Design the fixed axle of a hub-motor wheel. Distances run outward from the outer face of the 30 mm thick arm that holds it.

- Arm: 25 mm bore, with a keyway for a 6 × 6 × 25 key.
- Behind the arm: a lock nut M24 × 1.5, 7 thick.
- 0 to 42: a loose spacer sleeve, bore 25.1.
- 42 to 54: bearing 6005, inner ring clamped.
- From 56: encoder head, bore 28.06, seated against a face.
- 82 to 112: stator hub, bore 22, with the same size of key.
- 121 to 131: bearing 6003, inner ring free to slide, with a wave washer on its inner side.

The wheel presses up with 570 N at 106, and three times that in shocks. The motor's peak torque is 40 N m. A 6 mm and a 3 mm cable must get from between encoder and stator to the arm's inner side. Quantity: 120 a year.

Everything slides on from one end or the other, so the axle steps down both ways from a 31 mm collar at 54 to 56. The nut pulls collar, bearing, sleeve and arm together; the collar's other face seats the encoder.

The cables leave through a 12 mm bore from the inboard end, which they enter by a 10 mm wide slot between encoder and stator. At the arm's face a 25 mm shank with that bore has a section modulus of about 1,450 mm³. A shock of 3 × 570 N at 106 mm gives 181 N m, or 125 MPa; the keyway raises that somewhat, and C45 has room for it.

I turn it from both ends, mill slot and keyways, and grind the seats between centres. The inboard centre seats in a 60° chamfer that opens the bore's mouth to 14 mm, the outer one in a 2.5 mm centre hole. Sharp edges would cut the cables, so the chamfer also blunts the mouth, and the slot's edges have a radius of 0.5 mm, outside and in the bore. For that the bore runs 1 mm past the slot: if it ended within the slot's length, its drilled cone would leave corners there that no radius can follow. Both bearing seats are 0.02 under size, so that the still inner rings slide on. The stator's seat is 22.03, a light press, and its key carries the torque.

CAD program (CadQuery, mm):

```python
"""Axle. Keyed in the arm, which is called rocker here; its nut draws collar, 6005 bearing and sleeve against the arm's face. The motor's leads leave through its bore.

z runs outward from the collar face that seats the encoder; the arm's outer face lies at z = -56.
"""

import cadquery as cq

ROCKER_INSIDE = 120
ROCKER_T = 30
ROCKER_FACE = ROCKER_INSIDE + ROCKER_T
HUB_Y = 206
SHELL_FLOOR = 65
INNER_BEARING, OUTER_BEARING, WAVE_GAP = (25, 47, 12), (17, 35, 10), 0.6  # 6005 and 6003, with C4 clearance, as their outer rings are pressed into the wheel
LID_SEAT = -14
STATOR_BORE = 22
STATOR_HUB = (26, 56)
BRAKE_Z = ROCKER_FACE - HUB_Y
NUT_Z = BRAKE_Z - ROCKER_T
AXLE_END = NUT_Z - 11
AXLE_THREAD = (24, 1.5, 12)
AXLE_COLLAR = 31
AXLE_NECK = 28
AXLE_BORE = 12
AXLE_BORE_END = 25  # past the slot, whose inner rim is so one smooth loop
AXLE_MOUTH = (14, 1.73)  # 60 degree chamfer, wide and deep: a centre for grinding, and blunt for the cables
TIP_CENTRE = [(5.3, 0), (2.5, 2.42), (2.5, 5.5), (0, 6.2)]  # centre hole in the outer end: diameters and depths
LEAD_SLOT = (10, 4, 24)
SLOT_ROUND = 0.5
KEY = (6, 25)
KEY_DEPTH = 3.5
KEYS_AT = [(STATOR_BORE, sum(STATOR_HUB) / 2), (INNER_BEARING[0], BRAKE_Z - 13.5)]  # seat and place: in the stator, and in the rocker


def turned(profile):
    """Revolves diameters and heights about z."""
    points = [(d / 2, z) for d, z in profile]
    return cq.Workplane("XZ").polyline(points).close().revolve(360, (0, 0, 0), (0, 1, 0))


SEAT = 0.02
AXLE_SHOULDER, AXLE_TIP, SHANK = LID_SEAT + INNER_BEARING[2], SHELL_FLOOR + OUTER_BEARING[2], INNER_BEARING[0] - 0.04
AXLE_PROFILE = [
    (AXLE_THREAD[0] - 2, AXLE_END), (AXLE_THREAD[0], AXLE_END + 1), (AXLE_THREAD[0], NUT_Z + 3.4), (SHANK, NUT_Z + 3.9), (SHANK, LID_SEAT - 2),
    (INNER_BEARING[0] - SEAT, LID_SEAT - 1), (INNER_BEARING[0] - SEAT, AXLE_SHOULDER), (AXLE_COLLAR, AXLE_SHOULDER), (AXLE_COLLAR, 0),
    (AXLE_NECK, 0), (AXLE_NECK, STATOR_HUB[0] - 0.5), (AXLE_NECK - 1, STATOR_HUB[0]),
    (STATOR_BORE + 0.03, STATOR_HUB[0]), (STATOR_BORE + 0.03, SHELL_FLOOR - WAVE_GAP - 0.5), (STATOR_BORE - 0.47, SHELL_FLOOR - WAVE_GAP),
    (OUTER_BEARING[0] - SEAT, SHELL_FLOOR - WAVE_GAP), (OUTER_BEARING[0] - SEAT, AXLE_TIP - 1), (OUTER_BEARING[0] - 1.5, AXLE_TIP),
]


def axle_slot():
    width, start, end = LEAD_SLOT
    return cq.Workplane("XZ").center(0, (start + end) / 2).slot2D(end - start, width, 90).extrude(AXLE_COLLAR)


def axle_keyway(seat, z):
    return cq.Workplane("XZ").workplane(offset=seat / 2 - KEY_DEPTH).center(0, z).slot2D(KEY[1], KEY[0], 90).extrude(KEY[0])


def is_rim(edge):
    return edge.positionAt(0.5).y < -1 and abs(edge.tangentAt(0.5).y) < 0.9


part = turned([(AXLE_MOUTH[0], AXLE_END), *AXLE_PROFILE, *[(d, AXLE_TIP - depth) for d, depth in TIP_CENTRE],
    (0, AXLE_BORE_END + 0.3 * AXLE_BORE), (AXLE_BORE, AXLE_BORE_END), (AXLE_BORE, AXLE_END + AXLE_MOUTH[1])])
part = part.cut(axle_slot())
part = part.edges().filter(is_rim).fillet(SLOT_ROUND)  # the slot's edges, outside and in the bore
for seat, z in KEYS_AT:
    part = part.cut(axle_keyway(seat, z))

result = part
```
